- Job: lower front quarter of a toy puppy's trunk. It carries the front legs, the cell and the front of the leg gearbox.
- Datum: front leg axis at the trunk's middle. Sizes in mm; left, behind and up are positive.
- Leg pivots: journals on the axis, 8.0 across at the hub and 7.85 at the outer end. Their 9.25 hubs end 13.45 either side of the middle.
- Switch board: underside at -8, screws at ±11.3, 9.5 behind. Its slide knob (9.8 behind) and micro-USB socket (18.2 behind) face down; plug grip 10.6 x 8.5.
- Cell tray ears: underside at -5, at ±18.3, 15 behind. Screws from below pass through them into the upper chest. The tray itself is 30.2 wide and 18 long, its middle 14 behind.
- Gearbox lugs: underside at -2, at +18.6, 27.4 behind, and at -18.6, 21.1 behind.
- Rump: a 3.9 upright peg, 37.6 behind.
- Front panel: 32.5 wide, lower edge at -8.45.
- Load: 70 N sideways pull on a leg; falls of 0.8 m.
- 100,000 a year; tool without side cores.

The shell has to locate six neighbours and still leave a tool that opens straight up and down. I mould it in ABS, 1.6 mm thick, for falls, and part it along the trunk's level seam.

The leg journals lie in 8.2 mm saddles that are open at the top, so no side core is needed. Each saddle runs out to the side wall and is cored to avoid a thick lump. A pulled leg brings its hub against the saddle's inner face. The panel's window cuts that face away in front of the axis, which leaves about 3.2 mm² of ledge behind it. If this shell takes all 70 N there, the pressure is 22 MPa, about half of ABS's yield strength.

Upright bosses end at the three given levels. The chest screws sit in wells from the belly. The socket's opening is 11.4 x 9.2 mm, so a plug's grip can enter. The panel's window is open at the seam.

At the waist, a 9 mm wide tab reaches behind the joint, and its 4.2 mm eye drops over the rump's peg. Stepped tongues cover both seams.

CAD program (CadQuery, mm):

```python
"""Chest lower. The brief's datum, the front leg axis at the trunk's middle, is at (0, -33, 48) here; +x is left, +y behind, +z up."""

import math
import cadquery as cq

WALL, DRAFT, RIB_DRAFT = 1.6, 1.0, 0.6
LAP = 0.8  # height of a shell's tongue
BOSS, PILOT, CLEAR, WELL = 4.2, 1.6, 2.3, 4.2  # for 2 mm tapping screws
PLAY = 0.2
TRUNK = [(-48.5, 0, 60, 60, 60, 2.8), (-44, 14.5, 44.5, 68.5, 59, 2.8), (-33, 19.5, 36.5, 75, 49, 2.9), (-24, 21.2, 34, 76.5, 48, 2.9), (-12, 24.8, 32.5, 77, 50.5, 2.9),
         (3, 25.5, 32.5, 75.5, 50.5, 2.9), (16, 22.8, 35, 74, 49, 2.8), (27, 19.5, 39, 72, 48, 2.7), (36, 14, 43, 66.5, 50.5, 2.5), (40.5, 0, 54, 54, 54, 2.5)]
WAIST_Y, WAIST_Z, WAIST_R, WAIST_LAP, WAIST_EDGE = -0.4, 50.5, 60, 3.8, 0.7
TIE_WIDE, TIE_PEG, TIE_Y = 9, 4, 4.6  # the tab that ties chest to rump, and where its peg stands
PANEL_HALF, PANEL_LOW, PANEL_CORNER, PANEL_BACK = 16.3, 39.5, 9, -33
CHEST_SCREWS = [(18.3, -18), (-18.3, -18)]
BOX_SCREWS, BOX_Z = [(18.6, -5.6), (-18.6, -11.9)], 46  # the leg gearbox's lugs
CELL_Y = -19
TRAY_Z = 43
TRAY = (30.2, 18)
SWITCH_Z = 40
SWITCH_SCREW = (11.3, -23.5)
SWITCH_AT = (0, -23.2)
USB_AT = (0, -14.8)
LEG_X, PIVOT_Y, PIVOT_Z = 26.9, -33, 48
JOURNAL = 8
BEARING_X = 13.8
SADDLE_BACK, SADDLE_TOP, BEARING_WEB = CELL_Y - TRAY[1] / 2 - 0.3, 47.2, 0.9  # the saddles under the front journals, and the webs over them


def post(at, z0, z1, d, draft=0.0):
    """A round upright peg or hole from z0 to z1: d across at z1, and wider toward z0 by its draft."""
    length, start, way = abs(z1 - z0), cq.Vector(*at, z0), cq.Vector(0, 0, z1 - z0)
    if not draft:
        return cq.Solid.makeCylinder(d / 2, length, start, way)
    return cq.Solid.makeCone(d / 2 + length * math.tan(math.radians(draft)), d / 2, length, start, way)


def pilot(at, z, depth):
    """The hole that a screw goes down into, with draft and a lead-in."""
    hole = post(at, z, z - depth, PILOT - 2 * depth * math.tan(math.radians(RIB_DRAFT)), RIB_DRAFT)
    return cq.Workplane(obj=hole).union(cq.Workplane(obj=post(at, z + 0.05, z - 0.3, PILOT - 0.05, 35)))


def rib(x, y, z):
    """A block with draft along z: its sizes hold at the second value of that pair and grow toward the first."""
    wide, deep, high = (abs(b - a) for a, b in (x, y, z))
    grow = high * math.tan(math.radians(RIB_DRAFT))
    plane = cq.Plane((sum(x) / 2, sum(y) / 2, sum(z) / 2), (1, 0, 0), (0, z[0] - z[1], 0))
    return cq.Workplane(plane).wedge(wide + 2 * grow, high, deep + 2 * grow, grow, grow, wide + grow, deep + grow)


def smooth(knots, values):
    """The natural cubic spline through the values."""
    steps, bend = [b - a for a, b in zip(knots, knots[1:])], [0.0] * len(knots)
    for _ in range(40):
        for i in range(1, len(knots) - 1):
            kink = (values[i + 1] - values[i]) / steps[i] - (values[i] - values[i - 1]) / steps[i - 1]
            bend[i] = (6 * kink - steps[i - 1] * bend[i - 1] - steps[i] * bend[i + 1]) / (2 * (steps[i - 1] + steps[i]))

    def value(t):
        i = max(k for k in range(len(steps)) if k == 0 or knots[k] <= t)
        b = (t - knots[i]) / steps[i]
        return (1 - b) * values[i] + b * values[i + 1] + (((1 - b) ** 3 - 1 + b) * bend[i] + (b ** 3 - b) * bend[i + 1]) * steps[i] ** 2 / 6
    return value


def steady(knots, values):
    """A smooth curve through the values that never overshoots them."""
    rates = [(v - u) / (b - a) for a, b, u, v in zip(knots, knots[1:], values, values[1:])]
    slopes = [rates[0], *(2 * p * q / (p + q) if p * q > 0 else 0 for p, q in zip(rates, rates[1:])), rates[-1]]

    def value(t):
        i = max(k for k in range(len(rates)) if k == 0 or knots[k] <= t)
        h = knots[i + 1] - knots[i]
        b = (t - knots[i]) / h
        return (1 - b) ** 2 * ((1 + 2 * b) * values[i] + b * h * slopes[i]) + b * b * ((3 - 2 * b) * values[i + 1] + (b - 1) * h * slopes[i + 1])
    return value


def sections(inset=0.0, count=23):
    """The rows of the trunk, filled in and drawn inward by the inset."""
    along, half, low, high, mid, full = zip(*TRUNK)
    centre, reach = (along[0] + along[-1]) / 2, (along[-1] - along[0]) / 2
    turns = [math.acos(max(-1, min(1, (centre - s) / reach))) for s in along]
    spine = steady((along[0], along[-1]), (mid[0], mid[-1]))
    half = smooth(turns, half)
    low, high = (smooth(turns, [v - spine(s) for s, v in zip(along, side)]) for side in (low, high))
    mid, full = steady(along, mid), steady(along, full)
    for k in range(count):
        t = 0.03 + (math.pi - 0.06) * k / (count - 1)
        s, wall = centre - reach * math.cos(t), inset * math.sin(t)
        yield s + inset * math.cos(t), half(t) - wall, spine(s) + low(t) + wall, spine(s) + high(t) - wall, mid(s), full(s)


def trunk(inset=0.0):
    """A smooth solid lofted through the rows."""
    wires = []
    for y, half, low, high, mid, full in sections(inset):
        points = []
        for k in range(20):
            u, v = math.sin(k * math.pi / 10), math.cos(k * math.pi / 10)
            swell = (abs(u) ** full + abs(v) ** full) ** (-1 / full)
            points.append(cq.Vector(half * u * swell, y, mid + (high - mid if v > 0 else mid - low) * v * swell))
        wires.append(cq.Wire.assembleEdges([cq.Edge.makeSpline(points, periodic=True, parameters=list(range(21)))]))
    return cq.Workplane(obj=cq.Solid.makeLoft(wires))


def seam_side(side, lift=0.0, reach=120):
    """All that lies on the high (1) or low (-1) side of the trunk's widest line, which is first raised by the lift."""
    along = [row[0] for row in TRUNK]
    mid = steady(along, [row[4] for row in TRUNK])
    places = [along[0] + (along[-1] - along[0]) * k / 30 for k in range(-1, 32)]
    line = [(s, mid(min(max(s, along[0] - 1), along[-1] + 1)) + lift) for s in places]
    (s0, v0), (s1, v1) = line[0], line[-1]
    rest = [(s1 + reach, v1), (s1 + reach, v1 + side * reach), (s0 - reach, v1 + side * reach), (s0 - reach, v0)]
    return cq.Workplane("YZ", origin=(-reach, 0, 0)).spline(line).polyline(rest, includeCurrent=True).close().extrude(2 * reach)


def plan(inset):
    """The trunk's outline from above, as an upright prism."""
    half = [(wide, y) for y, wide, *_ in sections(inset)]
    points = half + [(-x, y) for x, y in half[::-1]]
    return cq.Workplane("XY", origin=(0, 0, 20)).spline(points, periodic=True, makeWire=True).extrude(70)


def before_waist(gap=0.0):
    return cq.Solid.makeCylinder(WAIST_R + gap, 120, cq.Vector(-60, WAIST_Y - WAIST_R, WAIST_Z), cq.Vector(1, 0, 0))


def chest():
    """Its edge rolls into the waist's groove, and a tongue runs on under the rump."""
    body = trunk().intersect(before_waist()).faces("%CYLINDER").edges().fillet(WAIST_EDGE)
    return body.union(trunk(WALL / 2 + 0.05).intersect(before_waist(WAIST_LAP)))


def front_bearing_tie(side):
    """It holds a front pivot's hub against a pull on its leg: a cored saddle that runs out to the wall."""
    saddle = rib((side * BEARING_X, side * LEG_X), (PIVOT_Y - JOURNAL / 2, SADDLE_BACK), (30, SADDLE_TOP))
    core = rib((side * (BEARING_X + WALL), side * (LEG_X + 1)), (PIVOT_Y + BEARING_WEB, SADDLE_BACK - WALL), (PIVOT_Z, 29))
    return saddle.cut(core)


def waist_tie():
    """A chest shell's tab reaches in behind the waist, where a peg of the rump stands in its eye. The two bear a pull of 90 N."""
    tab = cq.Workplane("XY", origin=(0, TIE_Y - 3, 25)).slot2D(6 + TIE_WIDE, TIE_WIDE, 90).extrude(WAIST_Z - 25)
    behind = cq.Workplane("XY", origin=(0, 5.5, 55)).box(18, 29, 60).cut(before_waist(WAIST_LAP)).cut(trunk(WALL + 0.15))
    return (
        tab.intersect(trunk(WALL - 0.3))
        .cut(trunk(2 * WALL + 0.2))
        .cut(post((0, TIE_Y), 25, 85, TIE_PEG + PLAY))
        .cut(behind)
    )


def panel_window():
    flare = 30 * math.tan(math.radians(DRAFT))
    return (
        cq.Workplane("XZ", origin=(0, PANEL_BACK, 0))
        .polyline([(-PANEL_HALF - flare, PANEL_LOW + 30), (-PANEL_HALF, PANEL_LOW), (PANEL_HALF, PANEL_LOW), (PANEL_HALF + flare, PANEL_LOW + 30)])
        .close()
        .extrude(25)
        .edges("|Y").edges("<Z")
        .fillet(PANEL_CORNER)
    )


def journal_holes():
    d = JOURNAL + PLAY
    return cq.Workplane("YZ").center(PIVOT_Y, PIVOT_Z + 4).slot2D(8 + d, d, 90).extrude(30, both=True)


def belly_hole(at, wide, deep, corner):
    return cq.Workplane("XY", origin=(*at, 30)).box(wide, deep, 8, centered=(True, True, False)).edges("|Z").fillet(corner)


board_bosses = [(side * SWITCH_SCREW[0], SWITCH_SCREW[1]) for side in (1, -1)]

room = trunk(WALL)
for at in CHEST_SCREWS:
    room = room.cut(post(at, 28, TRAY_Z, WELL + 2.2, RIB_DRAFT))
for at in board_bosses:
    room = room.cut(post(at, 28, SWITCH_Z, BOSS, DRAFT))
for at in BOX_SCREWS:
    room = room.cut(post(at, 28, BOX_Z, BOSS - 0.1, RIB_DRAFT))
for side in (1, -1):
    room = room.cut(front_bearing_tie(side))

# The lower shell has the level seam's tongue
part = chest().intersect(seam_side(-1, LAP)).cut(seam_side(1).cut(plan(WALL / 2 + 0.1)))
part = part.cut(room).union(waist_tie()).cut(panel_window()).cut(journal_holes())
for at in CHEST_SCREWS:
    part = part.cut(post(at, 28, TRAY_Z - 1.5, WELL, RIB_DRAFT)).cut(post(at, TRAY_Z - 3, TRAY_Z + 1, CLEAR))
for at in board_bosses:
    part = part.cut(pilot(at, SWITCH_Z, 4.5))
for at in BOX_SCREWS:
    part = part.cut(pilot(at, BOX_Z, 5.2))

# For the slide switch's knob, and for a micro USB plug with the standard's largest grip, 10.6 x 8.5
part = part.cut(belly_hole(SWITCH_AT, 9.6, 5.2, 0.6)).cut(belly_hole(USB_AT, 11.4, 9.2, 1))

result = part
```
